To help a hoist's sheave grip, this roller presses an 8.3 mm steel wire rope into its 24° vee groove with 1.8 kN, while the rope runs at 8 m/min. The rope's centre lies at radius 80 and the sheave's rim at radius 86, where the groove is 11 mm wide; a rope worn to 7.3 mm lets the roller sink 3 mm further. It turns on two 6901 bearings (12 × 24 × 6) with a 1 mm ring between their inner rings, on a 12 mm pin in a lever's slot that is 48 mm long and leaves 13 mm between the rings at its cheeks; 24 are needed a year.

The roller has to dip into the vee without touching its flanks. At its deepest the edge of the tread reaches radius 80.15, where the groove is 8.5 mm wide, so I make the tread 7.5 mm.

The diameter of 44 mm fits the 48 mm slot. The bearings need a wider hub, 13 mm, which can't enter the groove. At 30 mm diameter it stays 1.1 mm outside the sheave's rim even on the thinnest rope.

A shallow groove, 1 mm deep with a 4.5 mm radius, spreads the load over the rope's crown. The wires would still mark soft steel, so the roller is 42CrMo4, turned and hardened to 52 HRC, and the bearing seats are ground afterwards.

Each bearing is pressed in from its own side against a 1 mm rib in the bore, which also centres the ring between them. The root of each seat has a radius of 0.2 mm, which may grow to 0.3 mm as the grinding wheel wears, but no further: a 6901's corner radius may be as small as 0.3 mm, and even a 0.3 mm bevel would stop such a bearing 0.12 mm short of the rib. Each carries 0.9 kN, within its static rating of about 1.4 kN.

The part in build123d (millimetres):

```python
"""Pinch roller. Hardened, and grooved for the rope; its hub stays outside the sheave's rim."""

from build123d import *

LEAD_IN = 0.5
SEAT = 0.012
BEARINGS = {608: (8, 22, 7, 12.5), 6004: (20, 42, 12, 27), 6007: (35, 62, 14, 44), 6204: (20, 47, 14, 28.6), 6205: (25, 52, 15, 33.6), 6901: (12, 24, 6, 15.8)}  # bore, outside, width, inner ring
SEAT_ROOT = 0.5
PINCH_D, PINCH_W, PINCH_GROOVE, PINCH_GROOVE_R = 44, 7.5, 1, 4.5  # narrower than the vee wherever it goes
PINCH_HUB, PINCH_RIB, RIB_ROOT = 30, 18.6, 0.2  # its two bearings are pressed against a rib, which also centres the shim between them; the root's radius is 0.3 at most, to clear their corners
ROLLER_SHIM = 1
PINCH_HUB_W = 2 * BEARINGS[6901][2] + ROLLER_SHIM
CUT = Mode.SUBTRACT


def broken(profile, size=LEAD_IN):
    """A turned profile (diameter, z), run anticlockwise round the metal, with its square outer corners chamfered."""
    points, out = [Vector(d / 2, z) for d, z in profile], []
    for a, b, c in zip(points[-1:] + points, points, points[1:] + points[:1]):
        u, v = (b - a).normalized(), (c - b).normalized()
        out += [b - u * size, b + v * size] if u.cross(v).Z > 0.999 and b.X > 0 else [b]
    return [(round(2 * p.X, 3), round(p.Y, 3)) for p in out]


def turned(profile, mode=Mode.ADD):
    with BuildSketch(Plane.XZ, mode=Mode.PRIVATE) as section:
        Polygon(*[(d / 2, z) for d, z in profile], align=None)
    add(revolve(section.sketch, Axis.Z, mode=Mode.PRIVATE), mode=mode)


def pinch_roller_profile(stock=0.0):
    """Stock is what stays in the seats for grinding."""
    seat, rib = BEARINGS[6901][1] - SEAT - 2 * stock, ROLLER_SHIM / 2
    half = [(PINCH_D, PINCH_W / 2), (PINCH_HUB + 2 * SEAT_ROOT, PINCH_W / 2), (PINCH_HUB, PINCH_W / 2 + SEAT_ROOT), (PINCH_HUB, PINCH_HUB_W / 2), (seat, PINCH_HUB_W / 2),
            (seat, rib), (PINCH_RIB, rib)]
    return broken([*[(d, -z) for d, z in half[::-1]], *half], 0.3)


with BuildPart() as roller:
    turned(pinch_roller_profile())
    fillet(roller.edges().filter_by(GeomType.CIRCLE).filter_by_position(Axis.Z, -ROLLER_SHIM, ROLLER_SHIM).group_by(SortBy.RADIUS)[-1], RIB_ROOT)  # the seats' roots
    Torus(PINCH_D / 2 - PINCH_GROOVE + PINCH_GROOVE_R, PINCH_GROOVE_R, mode=CUT)

result = roller.part
```
